The swing spindle of a wafer exchange robot turns in two bearings that share one housing bore. This part keeps their outer rings in place. Heights count from the housing's top face.

- Bearings: 25 × 37 mm. The upper outer ring stands 0.5 mm proud; the inner rings, about 29 mm across, must stay free.
- Housing: four M3 threads, 7 mm deep, on 31 × 31 mm about the axis. It reaches 23 mm from the axis at the rear and left, with its rear corners cut by 9 mm at 45°.
- Turning parts: a 28.5 mm spacer on the axis, and a pulley from 8.5 mm up.
- Room: a cover on the left stands 23.5 mm from the axis; a motor plate in front, which slides to tension the belt, comes as near.
- Load: the belt pulls the spindle sideways with up to 200 N, which the bore carries.
- Clean room air, ISO class 3, 15 to 35 °C.
- 60 a year.

The plate only has to clamp, because the housing bore takes the belt's pull. It is laser cut from 3 mm stainless 304, which needs no coating in clean air, and its four 3.4 mm screw holes are drilled.

The outer ring stands 0.5 mm proud, so the plate bears on the ring and never reaches the housing. The screws therefore clamp the bearings and not the two metal faces.

The 34 mm bore covers 1.5 mm of the outer ring. It stays well outside the inner ring and leaves 2.75 mm round the turning spacer.

The outline is 46 mm square, 0.5 mm short of the cover, and of the motor plate at its nearest. Its corners are cut by 9 mm to follow the housing. All four are cut alike, so the plate fits any way round.

With M3 cap heads on top, the stack ends 0.5 + 3 + 3 = 6.5 mm above the housing, 2 mm below the pulley.

CAD program (OpenSCAD, mm):

```openscad
// Sleeve retainer. Clamps the sleeve bearings' outer rings, and the fixed spacer ring between them, in the housing.
// z = 0 is the plate's underside, 0.5 mm above the housing's top face.

$fn = 96;

clear_3 = 3.4;
ring_shoulder = 3;  // a shoulder's bore is this much under the outer ring that it bears on
sleeve_bearing = [25, 37, 7];
sleeve_retainer_holes = [31, 31];
housing_r = 23;
housing_corner = 9;
retainer_t = 3;

eps = 0.01;

module corners(length, width) {
    for (u = [-1, 1], v = [-1, 1])
        translate([u * length / 2, v * width / 2])
            children();
}

module plan() {
    flat = housing_r - housing_corner;
    difference() {
        polygon([
            [housing_r, -flat], [housing_r, flat],
            [flat, housing_r], [-flat, housing_r],
            [-housing_r, flat], [-housing_r, -flat],
            [-flat, -housing_r], [flat, -housing_r]
        ]);
        circle(d = sleeve_bearing[1] - ring_shoulder);
        corners(sleeve_retainer_holes[0], sleeve_retainer_holes[1])
            circle(d = clear_3);
    }
}

linear_extrude(height = retainer_t)
    plan();
```
